Design the push button that wakes a pocket quadcopter and stops its rotors. It has to stand out on a grey deck, and keys or a phone lying flat on the deck mustn't press it.

Take the underside of the deck as zero, up positive. The deck has a 10.2 mm hole. Its face, with the foil on it, is at +0.95 mm, and the raised rim round the deck's edge is at +1.05 mm. Under the hole's centre stands a tact switch. Its 2 mm plunger ends at −2.05 mm, moves 0.25 mm and returns by itself. Tolerances between deck and switch must never hold the switch down. A thumb presses with about 5 N. The button is laid in from below before the switch goes in, and it can't be allowed to fall out upward. There is room 20 mm across under the deck. We build 100,000 craft a year with one each.

Two things can go wrong here: the button is pressed by accident, or it is held down by a tight stack. Its top therefore lies 0.3 mm below the rim and 0.2 mm below the deck's face, and its flange has 0.3 mm of free height under the deck.

It is one red polycarbonate moulding. The cap is 10 mm across in the 10.2 mm hole, with a top domed by 0.2 mm. The 12 mm flange, 1 mm thick, keeps it under the deck. A central stem, 2 mm at its tip, reaches down 1.75 mm from the flange's upper face and rests on the plunger. At 5 N it carries 1.6 MPa.

The cap is hollow round the stem, which keeps the walls near 1 mm. The stem itself is 2.2 mm thick at its root, twice the 1.1 mm of the top over it, so a shallow sink mark is likely in the middle of the top. The button works all the same; if the mark shows too plainly, a 1 mm hole up the stem from below thins it, and the stem then carries 2.1 MPa. All faces open up or down, so a plain two-part mould makes it, parted under the flange.

CAD program (build123d, mm):

```python
"""Button. Its origin is on the flange's upper face, 0.3 below the underside of the deck."""

from build123d import *

WALL = 0.9
BODY_H = 14.5
BELLY = 10
TOP = BELLY + BODY_H
FOIL_SEAT = 0.15
DECK = TOP - FOIL_SEAT
CEILING = DECK - WALL
BUTTON_D = 10
BUTTON_SUNK = 0.3                           # under the rim, so that nothing flat in a pocket presses it
BUTTON_SLACK = 0.3                          # over the flange, so that tolerances can't hold the switch down
LENS_WALL = 1
BOARD_T = 0.8
FLIGHT_Z = 19.1
PLUNGER_D = 2
SWITCH_TOP = 1.5
BUTTON_FLANGE = BUTTON_D + 2
BUTTON_Z = CEILING - BUTTON_SLACK
BUTTON_STEM = BUTTON_Z - FLIGHT_Z - BOARD_T - SWITCH_TOP

r, top = BUTTON_D / 2, TOP - BUTTON_SUNK - BUTTON_Z
with BuildPart() as button:
    with BuildSketch(Plane.XZ):
        with BuildLine():
            Polyline((r, top - 0.2), (r, 0), (BUTTON_FLANGE / 2, 0), (BUTTON_FLANGE / 2, -LENS_WALL), (r - LENS_WALL, -LENS_WALL), (r - LENS_WALL - 0.1, top - 1.3),
                     (PLUNGER_D / 2 + 0.1, top - 1.1), (PLUNGER_D / 2, -BUTTON_STEM), (0, -BUTTON_STEM), (0, top))
            TangentArc((0, top), (r, top - 0.2), tangent=(1, 0))
        make_face()
    revolve(axis=Axis.Z)

result = button.part
```
